- Middle section of a lying air receiver. It also carries the compressor above it, estimated at 290 kg without oil.
- With two heads of 35 l each it must store 500 l.
- Heads: 610 mm outside, 5 mm thick. A backing ring of 599.8 mm outside diameter reaches 15 mm into each end.
- Datum: middle of the axis, front negative. Four port sockets with 30 mm spigots: on top at -605, -95 and +535, underneath at -185.
- Outside it bears four feet, 50 mm wide, at ±665, low on both sides. Two supports 1,077 mm long, centred at -175, meet it 24° and 83° from the top. A pipe strut stands at -260, 38° right of the bottom.
- Safety valve 11 bar, water test 16.5 bar.
- Condensate inside, dusty rooms at 5 to 40 °C outside.
- 400 a year.

The heads hold 70 l, so 430 l are left for this section. With a 600 mm bore that takes π × 3² × 15.2 dm = 430 l, hence a length of 1,520 mm.

It is P355 plate, laser cut with its port holes, rolled to a cylinder and welded along one seam. The 5 mm wall matches the heads, and its bore takes the backing rings with 0.2 mm of play at nominal size. An error of π × 0.2 = 0.6 mm in the girth uses that up, and rolling and the seam's shrinkage can bring more. The head, which slides over the ring's other half, has its own error. So each ring must be slit, sized to slip into the smaller of the two bores, this one or its head's, and welded shut before it goes in. At 11 bar the plain wall bears 1.1 × 300 / 5 = 66 MPa, and in the water test 1.65 × 300 / 5 = 99 MPa, against a yield strength of about 355. Stress is higher around the ports and under the supports, so the water test has to prove those places.

The four holes are 30.2 mm, so the spigots slip in for welding. Rolling would pinch a round hole of that size to 29.9 mm at the bore, so in the flat plate they must be cut 30.5 mm wide round the girth. Three lie along the top and one at the bottom, where condensate collects. Feet and supports need no holes, so the rest of the cylinder stays plain.

The part in OpenSCAD (millimetres):

```openscad
// Shell.

$fn = 360;

WELD_GAP = 0.2;  // on the diameter of a hole that takes a welded piece
TANK_R = 305;
TANK_Y = 715;
TANK_WALL = 5;
SHELL_L = 1520;
SOCKET_SPIGOT = 30;
GAUGE_TAP_Y = 110;
DRAIN_Y = 530;
INLET_Y = 620;
RELIEF_Y = 1250;
eps = 1;

// A hole from the tank's axis out through its wall, upwards unless turned.
module drill(d, y, turn = 0) {
    translate([0, y - TANK_Y, 0])
        rotate([turn, 0, 0])
            cylinder(d = d, h = TANK_R + eps);
}

difference() {
    rotate([90, 0, 0])
        linear_extrude(SHELL_L, center = true)
            difference() {
                circle(TANK_R);
                circle(TANK_R - TANK_WALL);
            }
    for (y = [GAUGE_TAP_Y, INLET_Y, RELIEF_Y])
        drill(SOCKET_SPIGOT + WELD_GAP, y);
    drill(SOCKET_SPIGOT + WELD_GAP, DRAIN_Y, turn = 180);
}
```
